To sample or drain a transformer's oil, someone opens an upright valve with a hexagon key. This part is its moving member. Heights are from the seat.

- The steel body has a 9 mm outlet in the seat, a thread M16 × 1.5 from 3 to 22 mm, a smooth 18 mm bore from there to 38.5 mm, and a flat top at 40 mm with a mouth of 19.5 mm.
- Oil enters from the side through a 9 mm hole at 7 mm.
- A rubber ring, 9 × 14.5 mm and 2 mm thick, lies on the seat. Shut, it must be squeezed to 1.6 mm and no further.
- Four turns open the valve. No oil may then rise past the part.
- A guard reaches up to 55 mm, so the key, size 8, comes from above. Above the body, keep within 14 mm of the axis.
- Oil at up to 0.3 bar; outdoors; seldom moved in 25 years.
- Volume: 1,500 a year.

The plug must still turn after years outdoors in a steel thread, so it is brass, which doesn't rust in place. C360 turns freely from bar, and the key's hexagon is broached.

A 12.5 mm nose presses the rubber ring. It reaches 38.4 mm below the collar, so the collar lands on the body just when the ring is down to 1.6 mm. A strong hand can't crush it further. The collar is 22 mm across, to overlap the 19.5 mm mouth.

An O-ring of 14 × 2.5 mm sits in a groove of 14 mm root diameter. In the 18 mm bore it has 2 mm of room, a squeeze of 20 %. Four turns lift the plug by 6 mm, which uncovers the way from side hole to outlet, and the groove's upper edge is then at 37.4 mm, still inside the smooth bore.

The hexagon is 8.1 mm across flats and 7 mm deep. Its pilot hole is 8.2 mm, so the broach cuts only the corners.

The model, in OpenSCAD:

```openscad
// Drain plug. It stands upright, so that a hexagon key reaches it from above the guard. Its collar lands on the body when its nose has squeezed the gasket. z = 0 is the collar's underside, 40 mm above the seat when the valve is shut.

$fn = 96;

RELIEF_W = 3;
RELIEF_DEPTH = 1.15;
DRILL_POINT = 0.3;  // its length, as a share of the drill's diameter
O_RING_GROOVE_W = 3.4;
SQUEEZED = 0.8;  // a flat seal's seat, as a share of its free thickness
DRAIN_H = 40;
DRAIN_THREAD = 16;
DRAIN_O_RING_D = 14;
DRAIN_SEAL_T = 2;
PLUG_COLLAR_D = 22;
PLUG_COLLAR_T = 2;
PLUG_D = 17.8;
PLUG_LAND = 13.5;
PLUG_SHANK_L = 21;
PLUG_NOSE_D = 12.5;
PLUG_O_RING_Z = -10.3;
// for a hexagon key 8, ISO 2936
KEY_FLATS = 8.1;
KEY_L = 7;
KEY_PILOT_D = 8.2;
KEY_PILOT_L = 8;
PLUG_L = DRAIN_H - SQUEEZED * DRAIN_SEAL_T;
eps = 0.01;

// A fine thread toward -z, with its lead and its relief.
module plug_shank(d, length) {
    r = d / 2;
    root = r - RELIEF_DEPTH;
    rotate_extrude()
        polygon([
            [0, -length], [root, -length], [r, RELIEF_DEPTH - length],
            [r, -RELIEF_W], [root, -RELIEF_W], [root, 0], [0, 0]
        ]);
}

// A blind hole from z = 0 down, with the drill's point.
module drilled(d, depth) {
    rotate_extrude()
        polygon([[0, eps], [d / 2, eps], [d / 2, -depth], [0, -depth - DRILL_POINT * d]]);
}

// The sealing land, with its O-ring groove.
module plug_land() {
    rotate_extrude()
        difference() {
            translate([0, -PLUG_LAND])
                square([PLUG_D / 2, PLUG_LAND]);
            translate([DRAIN_O_RING_D / 2, PLUG_O_RING_Z - O_RING_GROOVE_W / 2])
                square([PLUG_D, O_RING_GROOVE_W]);
        }
}

difference() {
    union() {
        plug_land();
        translate([0, 0, -PLUG_LAND])
            plug_shank(DRAIN_THREAD, PLUG_SHANK_L);
        // The nose runs up through the plug into the collar.
        translate([0, 0, -PLUG_L])
            cylinder(d = PLUG_NOSE_D, h = PLUG_L + PLUG_COLLAR_T / 2);
        cylinder(d = PLUG_COLLAR_D, h = PLUG_COLLAR_T);
    }
    translate([0, 0, PLUG_COLLAR_T - KEY_L])
        cylinder(r = KEY_FLATS / 2 / cos(30), h = KEY_L + eps, $fn = 6);
    translate([0, 0, PLUG_COLLAR_T])
        drilled(KEY_PILOT_D, KEY_PILOT_L);
}
```
